Five hand-turned cocks on a pneumatic glove let the user switch single fingers on and off, so 100,000 housings are needed a year. Heights are from the air way's axis. The turning plug is a greased cone, 7.2 mm across at +5.8 mm and tapering 1 in 3 downward, with a 2.1 mm cross hole. Its handle sits at +6.4 mm, or up to 0.6 mm higher or lower. From it hang two opposite lugs, 30 degrees wide and 2.5 mm long, out to a 4.7 mm radius; they must limit the turn to 90 degrees, even when forced with 0.4 N m. A 14 N spring, 6.4 mm across, pushes up against the housing at -2.6 mm, with a 7 mm washer below it. The plug ends at -8.6 mm. Soft 6 x 4 mm tubes join on both sides, in line, at up to 1.3 bar.

The seat decides the layout: a single pin moulds the whole cone, so no parting line crosses the seal. ABS shrinks little and evenly, which helps that cone stay round.

The barrel is 9.6 mm across and runs from +5.8 to -8.9 mm, 0.3 mm past the plug's end. Below the seat a 7.5 mm recess takes spring and washer, and its ledge at -2.6 mm carries the spring.

Two notches in the rim, 120 degrees wide and 2.5 mm deep, leave 90 degrees of travel for lugs of 30. Their floor lies 0.6 mm below the lugs, so the plug can settle. Forced with 0.4 N m, each lug presses with 49 N on about 2.4 mm², or 21 MPa, and 31 with the plug high, still below yield.

A tail on each side has one 4.8 mm barb for the 4 mm tube bore. The mould parts through both tails, and two side pins form the 2.1 mm air way.

The part in CadQuery (millimetres):

```python
"""Valve body."""

import math
import cadquery as cq

PIN_DRAFT = 0.6
PLAY = 0.1
TUBE_BORE = 4
TAIL_L, BARB_L, BARB = 5.5, 3.2, 1.2
NECK_D = 6.4
PORT_D = 2.1
BARREL_D, BARREL_TOP, BARREL_FOOT, SHOULDER = 9.6, 5.8, 8.9, 5
STEM_D = 7.2
TAPER = 1 / 3
SEAT_FOOT = 2.6
STOP_H, LUG_ANGLE, QUARTER = 2.5, 30, 90
RECESS_D = 7.5


def lean_in(length):
    """What a pin or wall of that length loses a side by its draft."""
    return length * math.tan(math.radians(PIN_DRAFT))


def core_pin(mouth, d, length):
    """A tapered bore, d wide at the plane mouth and running inward from it."""
    return cq.Solid.makeCone(d / 2, d / 2 - lean_in(length), length, mouth.origin, mouth.zDir)


def tail(neck_d, shoulder, bore):
    """A hose tail along z for a tube of that bore: a neck from the origin, a shoulder, and one barb."""
    end, barb = shoulder + TAIL_L, shoulder + TAIL_L - BARB_L
    return (
        cq.Workplane("XZ")
        .polyline([
            (0, 0),
            (neck_d / 2, 0),
            (neck_d / 2, shoulder),
            (bore / 2 + PLAY, shoulder),
            (bore / 2 + PLAY, barb),
            (BARB * bore / 2, barb),
            (bore / 2 - PLAY / 2, end),
            (0, end),
        ])
        .close()
        .revolve(360, (0, 0), (0, 1))
    )


def sector(plane, start, angle, inner, outer):
    def at(r, turn):
        a = math.radians(start + turn)
        return r * math.cos(a), r * math.sin(a)

    return (
        plane.moveTo(*at(inner, 0))
        .lineTo(*at(outer, 0))
        .threePointArc(at(outer, angle / 2), at(outer, angle))
        .lineTo(*at(inner, angle))
        .threePointArc(at(inner, angle / 2), at(inner, 0))
        .close()
    )


def taper_r(z):
    """The radius of the greased taper in which a plug seals."""
    return (STEM_D - TAPER * (BARREL_TOP - z)) / 2


def valve_seat_cone():
    return cq.Solid.makeCone(
        taper_r(-SEAT_FOOT), taper_r(BARREL_TOP), SEAT_FOOT + BARREL_TOP, cq.Vector(0, 0, -SEAT_FOOT)
    )


nipple = tail(NECK_D, SHOULDER, TUBE_BORE)

body = (
    cq.Workplane("XZ")
    .polyline([
        (0, -BARREL_FOOT),
        (BARREL_D / 2 - lean_in(BARREL_FOOT), -BARREL_FOOT),
        (BARREL_D / 2, 0),
        (BARREL_D / 2 - lean_in(BARREL_TOP), BARREL_TOP),
        (0, BARREL_TOP),
    ])
    .close()
    .revolve(360, (0, 0), (0, 1))
)
for start in (0, 180):
    top = cq.Workplane("XY", origin=(0, 0, BARREL_TOP))
    notch = sector(top, start - LUG_ANGLE / 2, QUARTER + LUG_ANGLE, STEM_D / 4, BARREL_D)
    body = body.cut(notch.extrude(-STOP_H))
for angle in (90, -90):
    body = body.union(nipple.rotate((0, 0, 0), (1, 0, 0), angle))

foot = cq.Plane(origin=(0, 0, -BARREL_FOOT), xDir=(1, 0, 0), normal=(0, 0, 1))
port = cq.Workplane("XZ").circle(PORT_D / 2).extrude(2 * (SHOULDER + TAIL_L), both=True)
body = (
    body.cut(cq.Workplane(obj=valve_seat_cone()))
    .cut(cq.Workplane(obj=core_pin(foot, RECESS_D, BARREL_FOOT - SEAT_FOOT)))
    .cut(port)
)

result = body
```
